Eight battery cells, 1.95 kg each, lie stacked at a pitch of 54.7 with their lids facing forward. Design the piece that keeps them in place when the packed battery takes a 23.5 g transport shock, 3.6 kN in all.

Take the middle of the column as datum. Tapped M5 seats lie at ±18 across and ±235 along, in a plane 2.1 in front of the lids; foam strips fill that gap. Each lid has a gas vent, 22 across by 14, on the centre line, which must stay open. Live bars run from 44 outward on both sides and need 3 of clearance. A circuit board stands 25 in front of the seats, on M3 standoffs on the centre line at 0, ±109.4 and ±209. The yearly need is 6,000, for indoor use.

This is a beam on supports 470 apart. Four cells a side, centred 109 from the middle, give 1.8 kN x 126 mm = 226 N·m.

The board leaves 25 of depth, so the section is a channel 22 high and 56 wide with 10 mm lips turned inward. The lips put metal where the stress is highest, as the vent slots take 24 out of the web. At a slot the section modulus is about 0.72 cm³, and the stress some 313 MPa. That rules out mild steel; S355 at 1.5 mm holds with 12% in hand.

The slots are 24 x 16, 1 larger than the vents all round. The lips stop at ±221, before the bolts, because they would cover the bolt heads. The bolt holes are slots of 8 x 6 along the bar, which take up differences in length. Five 4.2 holes take pressed-in standoffs. The bar is laser-cut, folded and powder-coated.

The model, in FreeCAD:

```python
"""Hold-down bar. A lipped channel before a column of cells; it stops them in a shock of 23.5 g (3.6 kN, UN 38.3). The lips end short of the bolts."""

import math
import FreeCAD as App
import Part
from FreeCAD import Vector

SHEET = 1.5
STANDOFF_D = 4.2
CELL_T = 52
ROWS = 8
VENT_L, VENT_W = 22, 14
PAD_FITTED = 2.7
END_LINER = 1  # a sheet at each end of the column; the upper one is also a shim, picked to suit the cells as measured
PITCH = CELL_T + PAD_FITTED
STACK = ROWS * PITCH + PAD_FITTED + 2 * END_LINER
ROW_Z = [(k - (ROWS - 1) / 2) * PITCH for k in range(ROWS)]  # from the middle of the stack
BAR_W, BAR_H, BAR_BOLT_X, BAR_BOLT_IN, BAR_END, BAR_SLOT, VENT_PLAY = 56, 22, 18, 14, 9, (8, 6), 1
BAR_LIP, BAR_BEVEL = 10, 12
BAR_BOLTS = [(side * BAR_BOLT_X, end * (STACK / 2 + BAR_BOLT_IN)) for end in (-1, 1) for side in (-1, 1)]
SENSE_END = 209
SENSE_HOLES = [(0, v) for v in (-SENSE_END, -2 * PITCH, 0, 2 * PITCH, SENSE_END)]


def folded(y, t, *path):
    """The section of a folded sheet, at y: the metal lies to the left of the path, and bends are square, to the left, with t as inner radius."""
    points = [Vector(x, y, z) for x, z in path]
    ways = [(b - a).normalize() for a, b in zip(points, points[1:])]
    lefts = [Vector(-w.z, 0, w.x) for w in ways]
    radius = 2 * t
    edges = [Part.makeLine(points[k], points[k] + lefts[k] * t) for k in (0, -1)]
    for face in (0, t):
        last = points[0] + lefts[0] * face
        for corner, a, na, nb in zip(points[1:], ways, lefts, lefts[1:]):
            centre = corner + (na - a) * radius
            start, middle, end = [centre - n * (radius - face) for n in (na, (na + nb).normalize(), nb)]
            edges.append(Part.makeLine(last, start))
            edges.append(Part.Arc(start, middle, end).toShape())
            last = end
        edges.append(Part.makeLine(last, points[-1] + lefts[-1] * face))
    return Part.Face(Part.Wire(Part.sortEdges(edges)[0]))


def corners(sheet, t):
    """The edges that run through a sheet's thickness, at the corners of its outline."""
    return [e for e in sheet.Edges if math.isclose(e.Length, t, abs_tol=1e-4)]


def slot(length, width):
    """A cutter through the sheet for a slot along x, centred on the origin."""
    r = width / 2
    x = length / 2 - r
    outline = Part.Wire([
        Part.makeLine(Vector(-x, -r, 0), Vector(x, -r, 0)),
        Part.Arc(Vector(x, -r, 0), Vector(x + r, 0, 0), Vector(x, r, 0)).toShape(),
        Part.makeLine(Vector(x, r, 0), Vector(-x, r, 0)),
        Part.Arc(Vector(-x, r, 0), Vector(-x - r, 0, 0), Vector(-x, -r, 0)).toShape(),
    ])
    return Part.Face(outline).extrude(Vector(0, 0, SHEET))


half, side = BAR_W / 2, BAR_H - 3 * SHEET
lipped = [(BAR_LIP - half, BAR_H), (-half, BAR_H), (-half, 0), (half, 0), (half, BAR_H), (half - BAR_LIP, BAR_H)]

reach = STACK / 2 + BAR_BOLT_IN + BAR_END
bar = folded(-reach, SHEET, (-half, side), (-half, 0), (half, 0), (half, side)).extrude(Vector(0, 2 * reach, 0))
bar = bar.makeChamfer(BAR_BEVEL, corners(bar, SHEET))
bar = bar.fuse(folded(-STACK / 2, SHEET, *lipped).extrude(Vector(0, STACK, 0))).removeSplitter()

vent = slot(VENT_L + 2 * VENT_PLAY, VENT_W + 2 * VENT_PLAY)
bolt_slot = slot(*BAR_SLOT).rotated(Vector(0, 0, 0), Vector(0, 0, 1), 90)
holes = [vent.translated(Vector(0, v, 0)) for v in ROW_Z]
holes += [bolt_slot.translated(Vector(u, v, 0)) for u, v in BAR_BOLTS]
holes += [Part.makeCylinder(STANDOFF_D / 2, SHEET, Vector(u, v, 0)) for u, v in SENSE_HOLES]

result = bar.cut(holes)
Part.show(result)
```
